Children poke a robot in the eyes, with up to 30 N on one eye. The eyes are two sensor cans soldered to an upright circuit board, and the board can't take that alone. Design what stands behind it.

Origin: the board's rear face, midway between the eyes; y rearward, z up. The board is 56 mm wide and 1.6 mm thick. The cans, 16 mm across, have their axes at x ±13, z 0. Their pins stick out 1 mm behind the board at x ±8 and ±18, z 0. Screws, 2.2 × 8, come through the board from the front at x ±24.5, z 0. Cable sockets fill the board's rear below z −8.

The robot's shell offers two posts at x ±32, y 5.5, ending at z 1.5, with pilot holes for 2.9 × 9.5 tapping screws driven from below.

We build 20,000 robots a year.

The push must get from an eye at x 13 to posts at x ±32 without leaning on the solder pins. A channel open to the front does it: its two flanges bear on the board above and below the pins, right behind both cans.

It is 12 mm deep and 13 mm high, so it ends 1.5 mm above the sockets. With 2 mm walls the section modulus is about 120 mm³. The moment is 30 × 19 × 45 / 64 = 401 N mm, so the stress is near 3 MPa, low for moulded ABS.

Ears 3 mm thick reach out under the posts. They lie flat in the direction of the push, so they take it edgewise over 12 mm of depth.

Two bosses inside the channel receive the board's screws. A slide forms the channel and bosses, and the mould parts through the ears. The channel's inner corners are rounded by 1 mm or more.

CAD program (CadQuery, mm):

```python
"""Face brace. A channel whose flanges bear on the board right behind both cans, over and under their pins."""

import math
import cadquery as cq

SIDES = (1, -1)
DRAFT = 0.6
SLOPE = math.tan(math.radians(DRAFT))
CUBE = 85
PILOT_D = 1.7
BOSS_D = 4.6
BOARD_T = 1.6
FACE_Y = -34  # front side
FACE_BACK = FACE_Y + BOARD_T
FACE_W = 56
FACE_SCREWS = [(s * 24.5, 0) for s in SIDES]
BRACE = (12, 13)  # depth, height
BRACE_WALL = 2
BRACE_R = BRACE_WALL / 2  # inside the channel
BRACE_EAR_T = 3
BRACE_HOLE_D = 3.1
POSTS = [(s * 32, FACE_BACK + 5.5) for s in SIDES]


def cone(r0, r1, length):
    """A cone along +y, from radius r0 at y = 0 to r1."""
    return cq.Workplane(obj=cq.Solid.makeCone(r0, r1, length, cq.Vector(0, 0, 0), cq.Vector(0, 1, 0)))


def pilot_hole(depth, d=PILOT_D):
    """A cored hole for a tapping screw, with its lead-in, from y = 0 inward."""
    lean = depth * SLOPE / 2
    return cone(d / 2 + lean, d / 2 - lean, depth).union(cone(d / 2 + 0.3 + lean, d / 2, 0.3 + lean))


BRACE_SCREWS = [(x, y - FACE_BACK) for x, y in POSTS]
BRACE_BOSSES = [(x, 0, z) for x, z in FACE_SCREWS]


def brace_room():
    depth, height = BRACE
    profile = (
        cq.Sketch()
        .rect(height - 2 * BRACE_WALL, FACE_W - 2 * BRACE_WALL)
        .vertices()
        .fillet(BRACE_R + 0.5)
        .reset()
    )
    return (
        cq.Workplane("ZX")
        .placeSketch(profile)
        .extrude(depth - BRACE_WALL, taper=DRAFT)
        .faces(">Y")
        .edges()
        .fillet(BRACE_R)
    )


depth, height = BRACE
boss_l = depth - BRACE_WALL

brace = (
    cq.Workplane("XY")
    .center(0, depth / 2 - 1)
    .rect(FACE_W, depth + 2)
    .extrude(height / 2, taper=DRAFT)
    .mirror("XY", union=True)
    .intersect(cq.Workplane("XY").box(CUBE, CUBE, CUBE, centered=(True, False, True)))
    .edges("|X")
    .edges(">Z or <Z")
    .edges(">Y")
    .fillet(BRACE_R + BRACE_WALL)
)

ears = (
    cq.Workplane("XY")
    .box(2 * BRACE_SCREWS[0][0] + 8, depth, BRACE_EAR_T, centered=(True, False, True))
    .edges("|Z")
    .fillet(3)
    .faces(">Z")
    .workplane(origin=(0, 0, 0))
    .pushPoints(BRACE_SCREWS)
    .hole(BRACE_HOLE_D)
)

brace = brace.union(ears).cut(brace_room())
for place in BRACE_BOSSES:
    boss = cone(BOSS_D / 2, BOSS_D / 2 + boss_l * SLOPE, boss_l)
    brace = brace.union(boss.translate(place)).cut(pilot_hole(boss_l).translate(place))

result = brace
```
